A bench chiller's fan sucks air through a duct. This piece leads that suction to the vented side of a power supply mounted on the outside of the duct wall, so that the supply needs no fan of its own.

Datum: x = 0 on the wall face, outwards positive; y = 0 on the supply's vented side, away from it positive; z = 0 at the supply's mid-height.

- Supply: 30 mm deep; vents from x = 7 to 27, z = ±58.5.
- Wall opening: y = 3 to 31, z = ±59.
- Wall studs: M4, at y = 18, z = ±73.
- The case front stands at x = 32.
- It carries only its own weight; air up to about 60 °C.
- The supply must come off without bending anything.
- 1,500 a year.

The job is a box open towards the supply and towards the wall. I fold it from 1.5 mm 5052 aluminium, laser-cut: there is no load to speak of, and a moulding would need a tool for a plain box.

The face is 38 × 126 mm, so the inside spans 123 mm and clears the 117 mm of vents. It stands 30 mm off the wall, level with the supply and 2 mm short of the case front. Its open edge stops 1 mm from the supply, which can then be lifted off freely.

The top and bottom walls end in feet turned outwards, with 4.8 mm holes for the studs, where a nut driver reaches them. The third wall is 0.3 mm shorter than these two, so the feet seat first. Bend reliefs leave small gaps at the corners; they leak a little air from the same bay, which does no harm.

The part in OpenSCAD (millimetres):

```openscad
// Supply hood, drawn where it sits in the case, not from the brief's datum:
// the wall face is at x = 33.5 and outwards is -x; the supply's vented side
// is at y = 18, its mid-height at z = 160.

$fn = 96;

REAR = [1, 0, 0];
FAR = [0, 1, 0];
UP = [0, 0, 1];
BOTH = [-1, 1];
T = 1.5;
BEND_R = 1.5;
RELIEF = 4;
CASE_PLAY = 0.3;
FLANGE = 18;
SCREW_IN = 10;
M4_HOLE = 4.8;
CORE_X = 102;
DUCT_HALF = 67;
SHELF_Z = 38;
DECK_Z = 282;
FAN_Y = 57;
CORE_Z = (SHELF_Z + DECK_Z) / 2;
WALL_X = CORE_X - (DUCT_HALF + T);
SUPPLY_SIZE = [90, 190, 30];
SUPPLY_Y = -27;
HOOD_H = 126;
HOOD_Y = [SUPPLY_Y + SUPPLY_SIZE[0] / 2 + 1, FAN_Y];

front = WALL_X - SUPPLY_SIZE[2];
width = HOOD_Y[1] - HOOD_Y[0] - RELIEF;
y = (HOOD_Y[0] + HOOD_Y[1] - RELIEF) / 2;
eps = 0.01;

// Puts a flange's section on an edge: x points out, y up the flange;
// corner is the middle of its outer edge.
module on_edge(corner, out, up) {
    side = cross(out, up);
    multmatrix([for (i = [0:2]) [out[i], up[i], side[i], corner[i]]])
        children();
}

// Clears the edge for a bend, with a relief at each end.
module relief(width) {
    translate([0, T / 2, 0])
        cube([2 * RELIEF, T + 2 * eps, width + 2 * RELIEF + 2 * eps], center = true);
}

// A strip of sheet, bent up into a flange.
module bent(width, height = FLANGE) {
    outer = BEND_R + T;
    centre = [-outer, outer];
    step = 90 / 24;
    linear_extrude(width, center = true)
        polygon(concat(
            [[-RELIEF - eps, 0]],
            [for (i = [0:24]) let (a = -90 + i * step) centre + outer * [cos(a), sin(a)]],
            [[0, height], [-T, height]],
            [for (i = [0:24]) let (a = -i * step) centre + BEND_R * [cos(a), sin(a)]],
            [[-RELIEF - eps, T]]
        ));
}

module far_edge() {
    on_edge([front, HOOD_Y[1], CORE_Z], FAR, REAR) children();
}

module end_edge(s) {
    on_edge([front, y, CORE_Z + s * HOOD_H / 2], UP * s, REAR) children();
}

module wall_edge(s) {
    on_edge([WALL_X, y, CORE_Z + s * (HOOD_H / 2 - T)], REAR, UP * s) children();
}

module hood() {
    difference() {
        union() {
            difference() {
                translate([front, HOOD_Y[0], CORE_Z - HOOD_H / 2])
                    cube([T, HOOD_Y[1] - HOOD_Y[0], HOOD_H]);
                far_edge() relief(HOOD_H - 2 * RELIEF);
                for (s = BOTH) end_edge(s) relief(width);
            }
            far_edge() bent(HOOD_H - 2 * RELIEF, SUPPLY_SIZE[2] - CASE_PLAY);
            for (s = BOTH) {
                difference() {
                    end_edge(s) bent(width, SUPPLY_SIZE[2]);
                    wall_edge(s) relief(width);
                }
                wall_edge(s) bent(width, FLANGE + T);
            }
        }
        for (s = BOTH)
            translate([WALL_X, y, CORE_Z + s * (HOOD_H / 2 + SCREW_IN)])
                rotate([0, 90, 0])
                    cylinder(d = M4_HOLE, h = 3 * T, center = true);
    }
}

hood();
```
